Right side plate of a tilting yoke. Datum: tilt axis and the face toward the arm; x rear, y up, z outward.

- Floor at y −189: M6 screws at x ±22, ±56, dowels 6 mm at x ±39, all at z 10.
- Ball bearing 62 × 16 mm, z 2 to 18, placed by a shimmed cap outside (four M4, 76 mm circle). Before it, the tilt shaft's 58 mm flange goes in from outside, right through the plate. 12 mm wide puller claws must get behind the bearing.
- At z 20 seat a pivot block (M5 at x ±22, y −50.5, −84.5) and two M8 stops (x ±53, y 15).
- Hood: 136 mm wide inside, top y 63, corners 28 mm, 2 mm thick, M4 at the rear, y 10, −150, z 10. Its front is open from y −132 to −12 under a cover, M4 at y −4, −137, z 7.5.

Loads: bearing 6.5 kN, stop 2.9 kN, 126 N·m fore and aft. Indoors. 40 yearly.

The seats fix 20 mm between the faces, so I mill the part from ground 6061-T6 plate of that thickness.

The bearing's bore goes in from outside and stops 1.8 mm short of the inner face. That leaves a lip 0.2 mm from the bearing: the cap places the ring, and the lip only catches it. An upright slot, 78 × 14 mm, crosses the bore and gives a claw room above and below the bearing.

One dowel hole is round; the other is a slot pointing at it, so their spacing need not match the floor's. The foot screws span 112 mm, so 126 N·m loads the end ones with about 1.1 kN.

A 120 × 64 mm pocket near the foot, 17 mm deep, saves 0.35 kg where nothing seats. The outline follows the hood with 0.5 mm free at the top. A 2 mm pad on the front edge fills the hood's opening, so the cover sits flat.

The part in build123d (millimetres):

```python
"""Right upright."""

import math
from build123d import *

def polar(radius, angle):
    return radius * math.cos(math.radians(angle)), radius * math.sin(math.radians(angle))


def circle(diameter, count, start=0):
    return [polar(diameter / 2, start + 360 * k / count) for k in range(count)]


def four(x, y):
    return [(x, y), (-x, y), (-x, -y), (x, -y)]


def about(centre, points):
    return [(centre[0] + x, centre[1] + y) for x, y in points]


PITCH = {2: 0.4, 3: 0.5, 4: 0.7, 5: 0.8, 6: 1, 8: 1.25}
lead_in = 0.5
fit = 0.04  # the dowel slot is this much wider than its dowel
dowel_slot = (8, 6 + fit)  # the second dowel of a pair slides in a slot that points at the first, so that their distance is free
sheet_t = 2
deck_z = 168
pedestal_h = 48
pedestal_z = deck_z + pedestal_h
yoke_z = pedestal_z + 10
yoke_w, yoke_d, floor_t, tower_gap, tower_top, tower_r = 328, 140, 15, 106, 495, 30
floor_z = yoke_z + floor_t
axis_z = 430
tower_w, tower_up, tower_down = (yoke_w - tower_gap) / 2, tower_top - axis_z, axis_z - floor_z
upright_t, upright_skin, hood_play = 20, 3, 0.5
upright_lip, upright_lip_d = 1.8, 59  # stops the outer ring, 0.2 short of where the shims set it
puller_slots = (78, 14)  # let a puller's claws in behind the bearing
upright_screws, upright_dowels, upright_dowel_depth = (-56, -22, 22, 56), (-39, 39), 11
upright_pocket, upright_pocket_y, upper_pocket, upper_pocket_y = (120, 64), -137, (120, 42), -68
hood_screws = (-150, 10)  # at the rear
cover_z = 359.5
cover_screws = four(48, 66.5)
notch_from = -132
notch_to = -12
pad_ramp = 8
big_bearing = (30, 62, 16)
cap_screws = circle(76, 4, 45)
tilt = 100
overrun = 5
stop_arm_w = 16
stop_r = 55
buffer_d = 20
stop_angle = tilt / 2 + overrun + math.degrees(math.asin((stop_arm_w + buffer_d) / 2 / stop_r))
stop_posts = [polar(stop_r, 90 + s * stop_angle) for s in (1, -1)]
standoffs = about((0, -12), four(57, 22))
junction_y = -97
junction_screws = [(-42, 0), (42, 0)]
worm_centres = 67.5
knuckle_screws = four(22, 17)
DOWN = (Align.CENTER, Align.CENTER, Align.MAX)


def facing(way, points):
    """Places whose Z points out of a face."""
    return [Plane(p, z_dir=way).location for p in points]


def on_top(points, z):
    return [Pos(x, y, z) for x, y in points]


def drill(places, d, depth):
    with Locations(*places):
        Cylinder(d / 2, depth, align=DOWN, mode=Mode.SUBTRACT)


def tap(places, m, depth):
    """A thread, with its core hole two pitches deeper."""
    drill(places, m, depth)
    drill(places, m - PITCH[m], depth + 2 * PITCH[m])


def seat(places, d, depth):
    """A bore that fits, with its lead-in."""
    drill(places, d, depth)
    with Locations(*places):
        Cone(d / 2, d / 2 + lead_in, lead_in, align=DOWN, mode=Mode.SUBTRACT)


def slot_outline(place, grow=0):
    with BuildSketch(Plane(place)) as slot:
        SlotOverall(*[size + 2 * grow for size in dowel_slot])
    return slot.sketch


def slot_seat(place, depth):
    """A dowel's slot along the place's X, with its lead-in."""
    extrude(slot_outline(place), -depth, mode=Mode.SUBTRACT)
    extrude(slot_outline(place, lead_in), -lead_in, taper=45, mode=Mode.SUBTRACT)


def tower_outline(inset=sheet_t, pad=False, drop=0):
    """A tower from the side, about the elevation axis; the pad fills the right hood's notch, and drop lowers the top."""
    with BuildSketch() as outline:
        with Locations((0, -tower_down)):
            Rectangle(yoke_d - 2 * inset, tower_down + tower_up - inset - drop, align=(Align.CENTER, Align.MIN))
        fillet(outline.vertices().group_by(Axis.Y)[-1], tower_r - inset)
        if pad:
            x, low, high = -yoke_d / 2, notch_from + 0.5, notch_to - 0.5
            Polygon((x + inset, low), (x + inset, high), (x, high - pad_ramp), (x, low + pad_ramp), align=None)
    return outline.sketch


def upright_pockets(left):
    with BuildSketch(Plane.XY.offset(upright_skin)) as pockets:
        for size, y in [(upright_pocket, upright_pocket_y), (upper_pocket, upper_pocket_y)][:2 if left else 1]:
            with Locations((0, y)):
                RectangleRounded(*size, 10)
    return pockets.sketch


def claw_slots():
    with BuildSketch() as slots:
        SlotOverall(*puller_slots, rotation=90)
    return slots.sketch


def upright_pin_places(left):
    """The round hole lies at the front of both uprights, the slot at the rear."""
    return [Plane((x, -tower_down, upright_t / 2), (1, 0, 0), (0, -1, 0)).location for x in upright_dowels[::-1 if left else 1]]


left = False

rear, edge = -1 if left else 1, yoke_d / 2 - sheet_t
hole, slot = upright_pin_places(left)
with BuildPart() as part:
    extrude(tower_outline(pad=not left, drop=hood_play), upright_t)
    extrude(upright_pockets(left), upright_t, mode=Mode.SUBTRACT)
    seat(on_top([(0, 0)], upright_t), big_bearing[1], upright_t - upright_lip)
    drill(on_top([(0, 0)], upright_t), upright_lip_d, upright_t)
    extrude(claw_slots(), upright_t, mode=Mode.SUBTRACT)
    tap(on_top(cap_screws, upright_t), 4, 9)
    tap(facing((0, -1, 0), [(x, -tower_down, upright_t / 2) for x in upright_screws]), 6, 14)
    seat([hole], 6, upright_dowel_depth + 1)
    slot_seat(slot, upright_dowel_depth)
    tap(facing((rear, 0, 0), [(rear * edge, y, upright_t / 2) for y in hood_screws]), 4, 8)
    if left:
        tap(on_top(standoffs + about((0, junction_y), junction_screws), upright_t), 4, 10)
    else:
        tap(on_top(stop_posts, upright_t), 8, 14.5)
        tap(on_top(about((0, -worm_centres), knuckle_screws), upright_t), 5, 10)
        tap(facing((-1, 0, 0), [(-edge, cover_z - axis_z + y, tower_w / 2 + x) for x, y in cover_screws if x < 0]), 4, 8.5)

result = part.part
```
